Each upright of a glass lifter's frame is a 50 x 50 x 3 mm steel tube that doubles as a vacuum tank at up to -80 kPa, and it needs three threaded ports. This boss makes one port: it must take a G1/4 fitting with 9 mm of thread and a face seal in a 16.6 mm groove, or a 10 mm taper plug. Inside the tank, another tube passes 2 mm behind the wall at one of the ports. The boss must not leak, and is needed 1,800 times a year.

The tank wall alone would give a G1/4 thread little more than two turns, so the boss adds length: 12 mm outside the wall and 3 mm in it, 15 mm in all. That takes the fitting's 9 mm or the plug's 10 mm.

It is turned from S235 bar, which welds to the tube without trouble. The 25 mm shoulder lies on the flat of the 50 mm side with room for a fillet weld all round, and its face is wide enough for the seal's 16.6 mm groove. A 19.8 mm spigot centres it in a 20 mm hole. The spigot is only as long as the wall is thick, so it can't touch the tube behind.

The thread is cut after welding, since the heat would distort a finished one.

CAD program (OpenSCAD, mm):

```openscad
// Header boss. The shoulder, which stands on the upright, on z = 0.

$fn = 96;

FIT = 0.2;  // play of plates and tubes that are fitted up for welding
LEAD_IN = 0.5;  // chamfer round the outside of both ends
G14 = 13.16;
TUBE_WALL = 3;
HEADER_D = 25;
HEADER_H = 12;
HEADER_HOLE = 20;

module boss() {
    shoulder_r = HEADER_D / 2;
    spigot_r = (HEADER_HOLE - FIT) / 2;

    rotate_extrude()
        polygon([
            [G14 / 2, -TUBE_WALL],
            [spigot_r - LEAD_IN, -TUBE_WALL],
            [spigot_r, -TUBE_WALL + LEAD_IN],
            [spigot_r, 0],
            [shoulder_r, 0],
            [shoulder_r, HEADER_H - LEAD_IN],
            [shoulder_r - LEAD_IN, HEADER_H],
            [G14 / 2, HEADER_H]
        ]);
}

boss();
```
